Inside a robot's hull a long chain runs beside the battery. This part walls it off, and carries the chain's idler and one side of the electronics tray. In mm: x from the face towards the battery, y from the robot's middle, z from the floor.

- Chain: middle plane x 17.5, 13.5 wide.
- Floor: M5 screws come up at x 17.5, y ±90. Crossbars begin at y ±139.
- Tray: underside at z 132.5, M5 screws at x 17.5, y ±90. They end in a threaded bar, 200 x 20 x 12, below the tray's seat.
- Idler fork: clamped from the battery's side by two M5 screws at y ±9, adjustable from z 75.6 to 105.6.
- An M8 screw in the bar, at x 17.5, y 0, sets the idler and takes up to 1,000 N upwards.
- Needed: six a year.

Wall, foot and tray seat make a channel, so one 3 mm sheet of 5052, laser-cut and folded twice, does all three jobs. It is 132.5 mm high, to the tray's underside, and 250 mm long, which fits between the crossbars.

Both 32 mm flanges point towards the chain. That leaves a smooth face beside the battery and puts the M8 screw straight over the idler. The web's outer side stays about 8 mm from the chain.

The idler's 1,000 N acts 16 mm from the web's middle. Spread by the 200 mm bar, it bends the flange with 6 × 1,000 × 16 / (200 × 9) = 53 MPa, which 3 mm bears easily.

Two upright slots, 5.5 mm wide with 30 mm of travel, let the fork's screws follow the adjustment. The lower flange has 6.4 mm holes for pressed-in M5 nuts, since nobody can hold a loose nut under the chain.

CAD program (build123d, mm):

```python
"""Chain guard."""

import math
from functools import cache
from build123d import *

TYRE_D = 356
AXLE_Z = TYRE_D / 2
CLEAR = {3: 3.4, 4: 4.5, 5: 5.5, 6: 6.6, 8: 9}
CLINCH_HOLE = {3: 4.2, 4: 5.4, 5: 6.4}
SHEET = 2
BLOCK_H = 36.5
CHAIN_PITCH = 9.525
CHAIN_H = 8.26
LINK_TEETH = 19
IDLER_D = 30
IDLER_SAG, IDLER_TRAVEL = 27, (-20, 10)  # takes up one pitch of the long chain
FORK_MIDDLE = 14.5
FORK_SCREWS = [(23, -9), (23, 9)]
BAR_H = 15
BAR_TOP = AXLE_Z - BLOCK_H
FLOOR_Z = BAR_TOP - BAR_H
GUARD_X, GUARD_T, GUARD_L, GUARD_FLANGE, GUARD_SCREW_Y = 128, 3, 250, 32, 90
IDLER_X = GUARD_X + GUARD_T + FORK_MIDDLE
TRAY_Z = 259
Z = Vector(0, 0, 1)
SIDES = (1, -1)


def folded(points, plane, t=SHEET, radius=None):
    """Section of a folded sheet: the metal lies left of the points, and the inside radius is one thickness unless given."""
    corners = [Vector(p) for p in points]
    lefts = [Z.cross(b - a).normalized() for a, b in zip(corners, corners[1:])]
    far = [p + n * t for p, n in zip(corners, [lefts[0], *(a + b for a, b in zip(lefts, lefts[1:])), lefts[-1]])]
    with BuildSketch(plane) as sketch:
        with BuildLine():
            Polyline(*corners, *far[::-1], close=True)
        make_face()
        for k in range(1, len(corners) - 1):
            inner, outer = (far[k], corners[k]) if lefts[k - 1].cross(lefts[k]).Z > 0 else (corners[k], far[k])
            fillet(sketch.vertices().sort_by_distance(inner)[0], radius or t)
            fillet(sketch.vertices().sort_by_distance(outer)[0], (radius or t) + t)
    return sketch.sketch


def pitch_radius(teeth):
    return CHAIN_PITCH / 2 / math.sin(math.pi / teeth)


IDLER_R = (CHAIN_H + IDLER_D) / 2  # to the chain's pins
IDLER_Z = AXLE_Z + pitch_radius(LINK_TEETH) - IDLER_SAG + IDLER_R


@cache
def make_chain_guard():
    """Walls off the long chain, and carries its idler and the electronics tray."""
    high, line = TRAY_Z - FLOOR_Z, IDLER_X - GUARD_X
    with BuildPart() as guard:
        extrude(folded([(GUARD_FLANGE, high), (0, high), (0, 0), (GUARD_FLANGE, 0)], Plane.XZ, GUARD_T), amount=GUARD_L / 2, both=True)
        for z, d in ((GUARD_T, CLINCH_HOLE[5]), (high, CLEAR[5])):
            with Locations([(line, s * GUARD_SCREW_Y, z) for s in SIDES]):
                Hole(d / 2, GUARD_T)
        with Locations((line, 0, high)):
            Hole(CLEAR[8] / 2, GUARD_T)
        with BuildSketch(Plane.YZ):
            with Locations([(y, IDLER_Z + z + sum(IDLER_TRAVEL) / 2 - FLOOR_Z) for z, y in FORK_SCREWS]):
                SlotCenterToCenter(IDLER_TRAVEL[1] - IDLER_TRAVEL[0], CLEAR[5], rotation=90)
        extrude(amount=GUARD_T, mode=Mode.SUBTRACT)
    return guard.part


result = make_chain_guard()
```
